We need a tie between the two front arms of a quadcopter; the same piece also joins the rear pair. That makes 10,000 a year.

It lies against the undersides of the arms, which are 8 mm thick. From the body centre, x across and y forward, the M3 screws are at (±133.5, 117.7) and (±126.9, 113.2). They are driven from above with one key, and nothing may have to be held below. The ground is only 12 mm under the arms.

The tie stops the arms swinging in their own plane. The motors' reaction torque is about 1.2 N m at its peak, and the tie resists it 133 mm out from the arm's root screws. That is some 9 N square to the arm, which lies at 34.5 degrees to the tie: up to 16 N along the tie, in push or pull. Keep it light.

A load of 16 N is small, so buckling over the long span is the check that counts. The tie is routed from 3 mm carbon fibre and epoxy sheet with 0/90 plies, its length along one of the two fibre directions, where the modulus is about 50,000 MPa. At 7 mm wide in the middle, it has I = 7 x 3³ / 12 = 15.8 mm⁴. Over the 254 mm between the inner screws, hinged ends would let it buckle at π² x 50,000 x 15.8 / 254² = 121 N, over seven times the load. The screw pairs also hold the ends against turning, which adds margin.

Toward the arms it widens to 15 mm, to surround two screws at each end. A slot in each wide part takes out material between two rails.

The holes are 4.25 mm, for nuts pressed in from below, so one key on top is enough. The sheet and a 1.5 mm nut body take 4.5 mm of the 12 mm above the ground. The inner edge is straight, and the ends are cut at the arms' angle.

The part in FreeCAD (millimetres):

```python
"""End brace."""

import math

import FreeCAD as App
import Part
from FreeCAD import Vector

BRACE_T = 3
NUT_HOLE = 4.25  # left sharp: the nut has the lead-in, and bears on all the face round the hole
MOTOR_X, MOTOR_Y = 455 / 2, 338 / 2
ARM_ANGLE = 34.5
LUG_U = -110.5
LUG_PITCH = (8, 22)  # four brace screws
BRACE_END_U, BRACE_END_V = 10, 5  # tip of a slanted end, from the lug's middle
END_BRACE = dict(inset=107.5, width=7, flare_from=61, flare_to=(135.5, 15.3), slot=[(92.5, 4.8, 1.3), (115.5, 4.8, 2), (122.5, 10.2, 1.5), (92.5, 7.6, 1.3)])


def on_arm(u, v):
    """Frame coordinates of a point of the front right arm."""
    p = App.Rotation(Vector(0, 0, 1), ARM_ANGLE).multVec(Vector(u, v, 0))
    return MOTOR_X + p.x, MOTOR_Y + p.y


def pair(x, y):
    return [(-x, y), (x, y)]


def across_y(half):
    """A whole outline from its right half."""
    return half + [(-x, y, r) for x, y, r in reversed(half) if x]


def outline(corners):
    """A face through the corners, each rounded to its own radius."""
    points = [Vector(x, y, 0) for x, y, radius in corners]
    arcs = []
    for i, (x, y, radius) in enumerate(corners):
        p = points[i]
        back = (points[i - 1] - p).normalize()
        ahead = (points[(i + 1) % len(points)] - p).normalize()
        half_angle = back.getAngle(ahead) / 2
        setback = radius / math.tan(half_angle)
        middle = p + (back + ahead).normalize() * (radius / math.sin(half_angle) - radius)
        arcs.append((p + back * setback, middle, p + ahead * setback))
    edges = []
    for i, (start, middle, end) in enumerate(arcs):
        edges.append(Part.Arc(start, middle, end).toShape())
        edges.append(Part.LineSegment(end, arcs[(i + 1) % len(arcs)][0]).toShape())
    return Part.Face(Part.Wire(edges))


def lug_holes(side):
    """Arm coordinates of one brace's two screws: side 1 is the end brace's, -1 the side brace's."""
    return [(LUG_U + way * LUG_PITCH[0] / 2, side * LUG_PITCH[1] / 2) for way in (1, -1)]


def brace(side, inset, width, flare_from, flare_to, slot):
    """A tie between two arms, nut side up, with its straight inner edge on the X axis."""

    def place(u, v):
        x, y = on_arm(u, v)
        return (x, y - inset) if side > 0 else (y, x - inset)

    start, end = place(LUG_U, side * BRACE_END_V), place(LUG_U + BRACE_END_U, side * BRACE_END_V)
    heel = start[0] - start[1] * (end[0] - start[0]) / (end[1] - start[1])
    up = Vector(0, 0, BRACE_T)
    tie = outline(across_y([(heel, 0, 3), (*end, 3), (*flare_to, 3), (flare_from, width, 30)])).extrude(up)
    for way in (1, -1):
        tie = tie.cut(outline([(way * x, y, r) for x, y, r in slot]).extrude(up))
    for x, y in [p for hole in lug_holes(side) for p in pair(*place(*hole))]:
        tie = tie.cut(Part.makeCylinder(NUT_HOLE / 2, BRACE_T, Vector(x, y, 0)))
    return tie


result = brace(1, **END_BRACE)
Part.show(result)
```
